The skirt closes the gap between floor plate and covers around each end of the robot, and carries the rubber safety bumper. We need 600 a year.

Datum: the robot's centre, at the floor plate's underside. The outer face follows the covers: an R700 arc with its crown 557 mm out, 27.3° each way; 4 mm straight; R40; a facet at 54°; R50; then flat sides 410 mm out. The side panels end 345 mm from the centre. The covers begin 46 mm up.

The 6.35 mm steel floor plate follows the same curve, set back by whatever thickness you choose, out to 385.5 mm from the centre line.

The bumper, 22 mm high and 16 deep, is bonded on flush with the underside. From 383 mm out it leaves the facet, turns inward and runs back with its inner face 389.5 mm out. It pushes with up to 400 N.

One band with no joints suits a curve that a bumper has to be bonded to. I cut it straight by laser from 2.28 mm S235 and roll it to the outline. It is welded along the floor plate's edge, which lies behind the lower part of the bumper and takes its push.

The band is 45.5 mm high, so 0.5 mm stays open under the covers. The same gap separates it from the side panels.

The bumper's ends have to pass inside the body's width. From 379 mm outward, 4 mm before the turn, I therefore cut away the lower 22.5 mm, half a millimetre more than the bumper's height. A strip 23 mm high carries on above it to the side panel.

That strip is the weak spot. It runs free for about 73 mm, and a hard side knock will bend it. It can be straightened in place, but not unbolted.

The model, in CadQuery:

```python
"""End skirt. A rolled band round the rear end, which also carries the bumper.

The origin is on the ground under the robot's centre, 25 below the floor plate's underside. The rear faces -y.
"""

import math
import cadquery as cq


def sind(angle):
    return math.sin(math.radians(angle))


def cosd(angle):
    return math.cos(math.radians(angle))


def tand(angle):
    return math.tan(math.radians(angle))


SIDES = (1, -1)  # right, left
THIN = 2.28
HALF_W, HALF_L = 410, 557
END_R, END_ANGLE, END_FLAT = 700, 27.3, 4
NOSE_R, FACET_ANGLE, FLANK_R = 40, 54, 50
NOSE_X = END_R * sind(END_ANGLE) + END_FLAT * cosd(END_ANGLE) + NOSE_R * (sind(FACET_ANGLE) - sind(END_ANGLE))
NOSE_Y = HALF_L - END_R * (1 - cosd(END_ANGLE)) - END_FLAT * sind(END_ANGLE) - NOSE_R * (cosd(END_ANGLE) - cosd(FACET_ANGLE))
FACET = (HALF_W - NOSE_X - FLANK_R * (1 - sind(FACET_ANGLE))) / cosd(FACET_ANGLE)
SIDE_Y = NOSE_Y - FACET * sind(FACET_ANGLE) - FLANK_R * cosd(FACET_ANGLE)
FLOOR_Z, BELT_Z = 25, 71
SKIRT_END = 345
SKIRT_GAP = 0.5
SKIRT_TOP = BELT_Z - SKIRT_GAP
BUMPER_H = 22
SKIRT_NOTCH_X = 379  # the lower part is cut away from here, 4 before the bumper turns in


def arc_point(centre, radius, angle):
    """A point on an arc, at an angle from the rear (-y) towards +x."""
    return (centre[0] + radius * sind(angle), centre[1] - radius * cosd(angle))


def plan(inset):
    """The rear end of the body, closed straight across at the skirt's ends."""
    end = (0, END_R - HALF_L)
    nose = (NOSE_X - NOSE_R * sind(FACET_ANGLE), NOSE_R * cosd(FACET_ANGLE) - NOSE_Y)
    flank = (HALF_W - FLANK_R, -SIDE_Y)
    right = [
        arc_point(end, END_R - inset, END_ANGLE),
        arc_point(nose, NOSE_R - inset, END_ANGLE),
        arc_point(nose, NOSE_R - inset, (END_ANGLE + FACET_ANGLE) / 2),
        arc_point(nose, NOSE_R - inset, FACET_ANGLE),
        arc_point(flank, FLANK_R - inset, FACET_ANGLE),
        arc_point(flank, FLANK_R - inset, (FACET_ANGLE + 90) / 2),
        arc_point(flank, FLANK_R - inset, 90),
        (HALF_W - inset, -SKIRT_END - SKIRT_GAP),
    ]
    left = [(-x, y) for x, y in right]
    return (
        cq.Workplane("XY", origin=(0, 0, FLOOR_Z))
        .moveTo(*left[7])
        .lineTo(*left[6])
        .threePointArc(left[5], left[4])
        .lineTo(*left[3])
        .threePointArc(left[2], left[1])
        .lineTo(*left[0])
        .threePointArc((0, inset - HALF_L), right[0])
        .lineTo(*right[1])
        .threePointArc(right[2], right[3])
        .lineTo(*right[4])
        .threePointArc(right[5], right[6])
        .lineTo(*right[7])
        .close()
    )


skirt = plan(0).extrude(SKIRT_TOP - FLOOR_Z).cut(plan(THIN).extrude(SKIRT_TOP - FLOOR_Z))

for side in SIDES:
    notch = cq.Plane(
        origin=(side * SKIRT_NOTCH_X, (SKIRT_NOTCH_X - NOSE_X) * tand(FACET_ANGLE) - NOSE_Y, FLOOR_Z),
        xDir=(side * cosd(FACET_ANGLE), sind(FACET_ANGLE), 0),
        normal=(0, 0, 1),
    )
    skirt = skirt.cut(cq.Workplane(notch).box(120, 100, BUMPER_H + SKIRT_GAP, centered=(False, True, False)))

result = skirt
```
